This plate closes the top of a hexacopter's hub and ties six arm clamps together. Measured from the hub's centre, with x forward, the clamps stand at 30° and every 60° on; each is 38 mm wide and reaches from radius 77 to 118 mm. Each has places for M3 plate screws or 3.1 mm locating pips at radii 84 and 111 mm and clamp screws at 97.5 mm, all 14.5 mm to either side of its centre line, and another pip at 104 mm on the clockwise side, seen from inside the hub. Three electronics boards with 30.5 mm M3 patterns sit at x = 0 and ±83 mm. Two cable grommets for 30 mm holes go between them. Two battery decks above take M3 screws at x = ±26 mm, y = ±28 and ±90 mm; each presses down with 25 N in a turn at 2 g. Thrust pushes each clamp inward with 145 N. Outdoor use, 200 a year.

The main load lies in the plate's plane, so flat sheet suits it: 2 mm 5052-H32, laser-cut, deburred and powder coated black against the weather. If only the two outer screws of a clamp carry the 145 N, the holes see 145 / (2 x 3 x 2) = 12 MPa. The decks bend the plate a little: their screws at y = ±28 mm take half of each 25 N, 49 mm inside the side clamps. If only the 31 mm of sheet between the middle window and the grommet holes resisted, it would see 12.5 x 49 / (31 x 2² / 6) = 30 MPa, far below the alloy's yield of about 190 MPa.

The outline has one 38 mm lobe over each clamp, with scallops between lobes beside the two side arms, rounded at 25 mm. Tabs at front and rear extend it to 256 mm.

All screw and pip holes are 3.4 mm. The grommet holes lie at x = ±41.5 mm, midway between boards. A 22 x 28 mm window inside each board pattern and four of 35 x 23 mm under the decks take out mass where nothing is fixed.

The part in FreeCAD (millimetres):

```python
"""Top plate, drawn with the hub's inside up: z = 2 is the face that the clamps stand on."""

import math

import FreeCAD as App
import Part
from FreeCAD import Vector

ARM_ANGLES = (30, 90, 150, 210, 270, 330)
LEG_ANGLES = (30, 150, 210, 330)
RIM_R = 118  # centre to the end of a plate's lobe
M3_CLEAR = 3.4
LEAD_GROMMET = (35, 30, 25, 2)  # passes a battery's XT90 plug
PLATE_T = 2
LOBE_W = 38
KNEES = ((34, 98.5), (75, 74.5))  # the scallop beside a legless arm
KNEE_R, CORNER_R = 25, 1.5
NOTCH_X = 105.5  # root of a tab
TAB_W = 55
TOP_TAB_X = 128
SADDLE_BOLT_R = (84, 111)
SADDLE_BOLT_SPAN = 29
WINDOW_L, WINDOW_W, WINDOW_PITCH, WINDOW_R = 22, 28, 41.5, 1
STACK = 30.5  # standard flight-stack pattern, M3
STACK_X = (-2 * WINDOW_PITCH, 0, 2 * WINDOW_PITCH)
LEAD_X = (-WINDOW_PITCH, WINDOW_PITCH)  # the battery leads enter the top plate in the lane between the packs
TOP_WINDOW, TOP_WINDOW_AT = (35, 23), (36, 59.5)  # they lighten the top plate under the decks
SADDLE_L = 41
CLAMP_R = RIM_R - SADDLE_L / 2
PIP_R = 104
DECK_PITCH_X, DECK_PITCH_Y, DECK_Y = 52, 62, 59
DECK_R = 4


def turned(x, y, angle):
    c, s = math.cos(math.radians(angle)), math.sin(math.radians(angle))
    return x * c - y * s, x * s + y * c


def quartered(points):
    """A quarter's points, mirrored about both axes into a closed ring."""
    half = [*points, *((-x, y) for x, y in reversed(points))]
    return [*half, *((-x, -y) for x, y in half)]


SADDLE_HOLES = [(r, side * SADDLE_BOLT_SPAN / 2) for r in SADDLE_BOLT_R for side in (-1, 1)]
CAP_PIP = SADDLE_HOLES[1]
SADDLE_PIPS = [CAP_PIP, (PIP_R, -SADDLE_BOLT_SPAN / 2)]
CLAMP_HOLES = [(CLAMP_R, side * SADDLE_BOLT_SPAN / 2) for side in (-1, 1)]
DECK_SCREWS = [(i * DECK_PITCH_X / 2, side * DECK_Y + j * DECK_PITCH_Y / 2)
               for side in (1, -1) for i in (1, -1) for j in (1, -1)]


def fillet_uprights(shape, points, radius):
    """Round the upright edges that stand at the given points."""
    mids = [Vector(x, y, PLATE_T / 2) for x, y in points]
    edges = [e for e in shape.Edges if any(e.CenterOfMass.distanceToPoint(m) < 0.001 for m in mids)]
    return shape.makeFillet(radius, edges)


def window(x, y, length, width, radius):
    box = Part.makeBox(length, width, PLATE_T, Vector(x - length / 2, y - width / 2, 0))
    corners = [(x + i * length / 2, y + j * width / 2) for i in (-1, 1) for j in (-1, 1)]
    return fillet_uprights(box, corners, radius)


def hole(x, y, diameter=M3_CLEAR):
    return Part.makeCylinder(diameter / 2, PLATE_T, Vector(x, y, 0))


def plate_blank(tab_x):
    """The outline with six lobes and two tabs, the saddle holes, and three board patterns round their windows."""
    lobe = [turned(RIM_R, side * LOBE_W / 2, LEG_ANGLES[0]) for side in (-1, 1)]
    corners = [(tab_x, TAB_W / 2), (NOTCH_X, TAB_W / 2), *lobe, *reversed(KNEES), (LOBE_W / 2, RIM_R)]
    ring = [Vector(x, y, 0) for x, y in quartered(corners)]
    blank = Part.Face(Part.makePolygon(ring + ring[:1])).extrude(Vector(0, 0, PLATE_T))
    for points, radius in ((KNEES, KNEE_R), ([c for c in corners if c not in KNEES], CORNER_R)):
        blank = fillet_uprights(blank, quartered(points), radius)

    cuts = [window(x, 0, WINDOW_L, WINDOW_W, WINDOW_R) for x in STACK_X]
    cuts += [hole(*turned(x, y, angle)) for angle in ARM_ANGLES for x, y in SADDLE_HOLES]
    cuts += [hole(x + i * STACK / 2, j * STACK / 2) for x in STACK_X for i in (-1, 1) for j in (-1, 1)]
    return blank.cut(cuts)


blank = plate_blank(TOP_TAB_X)
cuts = [window(x, y, *TOP_WINDOW, DECK_R) for x, y in quartered([TOP_WINDOW_AT])]
cuts += [hole(x, 0, LEAD_GROMMET[1]) for x in LEAD_X]
cuts += [hole(*turned(x, y, angle)) for angle in ARM_ANGLES for x, y in (*CLAMP_HOLES, SADDLE_PIPS[1])]
cuts += [hole(x, y) for x, y in DECK_SCREWS]
plate = blank.cut(cuts)

result = plate
Part.show(result)
```
